A pipe robot's drum has flat sides, each with a folding leg behind it. This part closes such a flat and carries a lifting handle. 40 a year.

Positions are from the flat's lower end and its centreline, in mm.
- The flat is 460 long. Curved shells begin 75 to either side.
- Two 10 mm cheeks stand behind it at ±49, with M4 threads at heights 47, 137, 227, 317 and 407.
- The end plates have M4 threads at −53, 0 and 53, at heights 5.5 and 454.5.
- The leg passes through, 49 wide, from height 19.5 to 277.5.
- Two guard strips sit outside, with M3 threads at ±37, heights 102 and 202.
- The handle has M6 threads at ±60, height 438, and lifts 250 N. The middle of its bar stands 51 off the plate.
- The folded leg comes within 11 of the seats.
- It gets wet, and hands and cables slide over it, so nothing may catch.

The face has to be smooth and carry a handle, so this is one flat plate with sunk screws. 6061 aluminium is light and stands the wet. At 40 a year it is laser-cut, then drilled and countersunk.

The thickness follows from the M4 countersinks, which are 2.2 mm deep. A 4 mm plate keeps 1.8 mm under them; 3 mm would keep 0.8. It also stays well inside the 11 mm that the folded leg allows.

The plate is 148 mm wide, which leaves 1 mm to each shell. The slot is 58 × 266 mm, with 4.5 mm beside the leg and at least 3.5 mm at its ends. Sixteen screws hold the plate on the cheeks and end plates.

The handle's holes lie 6 mm outside the cheeks' faces, but it is the screws that hold the plate down, and the nearest are 18 and 33 mm away. A lift along the flat bends the plate most: 250 N at 51 mm is 12.8 N m, or 6.4 N m at each foot. Even if the 28 mm strip round a hole took all of that, less the 6.6 mm hole, it would see 112 N/mm²; 6061-T6 yields at about 275. The handle and guards are screwed on from behind. The cut edges are broken by 0.3 mm for the hands.

The part in build123d (millimetres):

```python
"""Panel. x runs across from the centreline, y up from 42 below the flat's lower end, and z outward from the seats."""

from build123d import *

CLEAR = {3: 3.4, 4: 4.5, 5: 5.5, 6: 6.6, 8: 9}
SINK = 2.24
EDGE_BREAK = 0.3  # on the cut edges of plates and sheets that a hand meets
SIDES = (-1, 1)
DRUM_Z = 42
DRUM_L = 460
DRUM_TOP = DRUM_Z + DRUM_L
EDGE_SCREW = 5.5
EDGE_ROWS = (DRUM_Z + EDGE_SCREW, DRUM_TOP - EDGE_SCREW)
CHEEK_Y = 49
PANEL_T, PANEL_W = 4, 148
PANEL_ROWS = (89, 179, 269, 359, 449)
PANEL_ENDS = (-53, 0, 53)
PANEL_SCREWS = [(s * CHEEK_Y, z) for s in SIDES for z in PANEL_ROWS] + [(y, z) for y in PANEL_ENDS for z in EDGE_ROWS]
SLOT_W, SLOT_Z = 58, (58, 324)  # the leg passes through
GUARD_Y = 37
GUARD_Z = 194
GUARD_PITCH = 100
HANDLE_PITCH = 120
HANDLE_Z = 480
Z = Vector(0, 0, 1)


def on(point, normal, across=None):
    """A place whose z points along normal: the mouth of a hole, the seat of a screw."""
    return Location(Plane(origin=point, z_dir=normal, x_dir=across))


def facing(points, z, normal=Z):
    return [on((x, y, z), normal) for x, y in points]


def section(*corners):
    """Half section of a turned shape, from corners (diameter, z) or (diameter, z, chamfer)."""
    points = [Vector(c[0] / 2, 0, c[1]) for c in corners]
    outline = []
    for k, (point, corner) in enumerate(zip(points, corners)):
        beside = (points[k - 1], points[(k + 1) % len(points)])
        outline += [point + (p - point).normalized() * corner[2] for p in beside] if len(corner) > 2 else [point]
    return Face(Wire.make_polygon(outline))


def hole(*steps):
    """Cuts a round hole at the current places, through steps (diameter, depth)."""
    floor = [(0, -steps[-1][1])] if steps[-1][0] else []
    add(Solid.revolve(section((0, 0), *[(d, -depth) for d, depth in steps], *floor), 360, Axis.Z), mode=Mode.SUBTRACT)


def drilled(d, depth):
    hole((d, 0), (d, depth))


def countersunk(d, depth):
    hole((SINK * d, 0), (CLEAR[d], (SINK * d - CLEAR[d]) / 2), (CLEAR[d], depth))


def break_edges(piece):
    """Chamfers the edges of its lowest and its highest face."""
    faces = piece.faces().filter_by(Plane.XY).sort_by(Axis.Z)
    chamfer(faces[0].edges() + faces[-1].edges(), EDGE_BREAK)


def guard_screws():
    return [(s * GUARD_Y, GUARD_Z + t * GUARD_PITCH / 2) for s in SIDES for t in SIDES]


with BuildPart() as panel:
    with BuildSketch():
        with Locations((0, DRUM_Z + DRUM_L / 2)):
            Rectangle(PANEL_W, DRUM_L)
        with Locations((0, sum(SLOT_Z) / 2)):
            RectangleRounded(SLOT_W, SLOT_Z[1] - SLOT_Z[0], 5, mode=Mode.SUBTRACT)
    extrude(amount=PANEL_T)
    break_edges(panel)
    with Locations(*facing(PANEL_SCREWS, PANEL_T)):
        countersunk(4, PANEL_T)
    with Locations(*facing(guard_screws(), PANEL_T)):
        drilled(CLEAR[3], PANEL_T)
    with Locations(*[(s * HANDLE_PITCH / 2, HANDLE_Z, PANEL_T) for s in SIDES]):
        drilled(CLEAR[6], PANEL_T)

result = panel.part
```
